A floor robot senses obstacles with a floating front bumper. This strip forms the bumper's lower edge and guides it on the chassis. The datum is the bumper's centre when it is fully out, with the front at -y and heights from the floor.

- Join the bumper shell: outer radius 173 mm, lower edge at 26.3 mm ahead of y = -50 mm and at 20 mm behind it, four screw bosses ending at 21.8 mm, on radius 168 mm at 34° and 66° to each side of straight ahead.
- Run on four fixed 4 mm pegs at (±74, -135) and (±151, -48), which hang from 22 down to 19 mm.
- Allow 4 mm of travel backward and 2.5 mm to each side, and some swing. A push from the side must also move the bumper back, and a spring in front must bring it home centred.
- Survive a 3.5 kg robot meeting a wall at 0.3 m/s.
- Stay at least 17 mm above the floor, screw heads included.

The guiding is done by the shape of four windows. Those for the side pegs are kites. At rest each peg sits in the rear corner, whose flanks lie at 45°. A push from the side therefore slides the bumper back as well, and the spring centres it again. The front pegs get roomy windows, 9.6 × 8.6 mm, so they never fight the kites.

At the end of travel the two side pegs take the stop. The impact holds 0.16 J. If the parts give 1 mm once the stop is reached, that averages 160 N, or 80 N on each peg. On a 4 mm peg and a 2 mm flange this is 10 MPa, and about twice that at the peak, which ABS still bears.

The flange is 9.5 mm wide, with tabs reaching inward round the pegs. A thin rim rises to 26 mm and leaves 0.3 mm to the shell. Rim, windows and screw holes all face up or down, so a plain two-part mould makes the strip.

The part in CadQuery (millimetres):

```python
"""Bumper strip."""

from math import cos, radians, sin
import cadquery as cq

WALL = 2.0
CLEAR_D = 3.2
SIDES = (1, -1)
BUMPER_R = 173
BUMPER_Y = -4
BUMPER_TRAVEL = 4
STRIP_TOP = 26
STRIP_END = -50
STRIP_INNER_R = 163.5
WALL_BOSS_R = 168
STRIP_SCREW_ANGLES = (-24, -56, -124, -156)
FLOOR_Z = 22
FRONT_PEG, SIDE_PEG, PEG_D, BUMPER_SWAY = (74, -139), (151, -52), 4, 2.5
GAP = 0.4


def polar(r, angle, centre=(0, 0)):
    return centre[0] + r * cos(radians(angle)), centre[1] + r * sin(radians(angle))


z0, z1, far = FLOOR_Z - 0.2 - WALL, FLOOR_Z - 0.2, BUMPER_R + 5
(fx, fy), (sx, sy) = [(x, y - BUMPER_Y) for x, y in (FRONT_PEG, SIDE_PEG)]


def plate(w, h, r, x, y):
    """A rounded rectangle centred on (x, y), as thick as the strip's floor."""
    return cq.Workplane("XY", origin=(x, y, z0)).rect(w, h).extrude(WALL).edges("|Z").fillet(r)


strip = (
    cq.Workplane("XZ")
    .polyline([
        (STRIP_INNER_R, z0),
        (BUMPER_R, z0),
        (BUMPER_R - 0.3, STRIP_TOP),
        (BUMPER_R - 1.6, STRIP_TOP),
        (BUMPER_R - 1.7, z1),
        (STRIP_INNER_R, z1),
    ])
    .close()
    .revolve(360, (0, 0, 0), (0, 1, 0))
)
strip = strip.cut(
    cq.Workplane("XY", origin=(0, STRIP_END - GAP, z0 - 1))
    .box(2 * far, 2 * far, STRIP_TOP - z0 + 2, centered=(True, False, False))
)

# The bumper floats on four pegs. The side pegs stand in kite-shaped windows, whose flanks centre it, turn a push from the side into
# travel backward and let it swing about the far peg; the front pegs have room all round
tab_limit = cq.Workplane("XY", origin=(0, 0, z0)).circle(STRIP_INNER_R + 4).extrude(WALL)
for s in SIDES:
    front_tab = plate(16, 26, 3, s * fx, fy - 7)
    side_tab = plate(23.5, 16, 3, s * (sx + 4.25), sy - 2)
    strip = strip.union(front_tab.intersect(tab_limit)).union(side_tab.intersect(tab_limit))

for s in SIDES:
    kite = (
        cq.Workplane("XY", origin=(s * sx, sy, z0))
        .polyline([(0, 0), (-BUMPER_SWAY, -BUMPER_SWAY), (0, -BUMPER_TRAVEL), (BUMPER_SWAY, -BUMPER_SWAY)])
        .close()
        .offset2D(PEG_D / 2 + 0.02)
        .extrude(WALL)
    )
    roomy = plate(
        PEG_D + 2 * BUMPER_SWAY + 0.6, PEG_D + BUMPER_TRAVEL + 0.6, PEG_D / 2, s * fx, fy - BUMPER_TRAVEL / 2
    )
    strip = strip.cut(kite).cut(roomy)

strip = strip.cut(
    cq.Workplane("XY", origin=(0, 0, z0))
    .pushPoints([polar(WALL_BOSS_R, a) for a in STRIP_SCREW_ANGLES])
    .circle(CLEAR_D / 2)
    .extrude(WALL)
)

result = strip
```
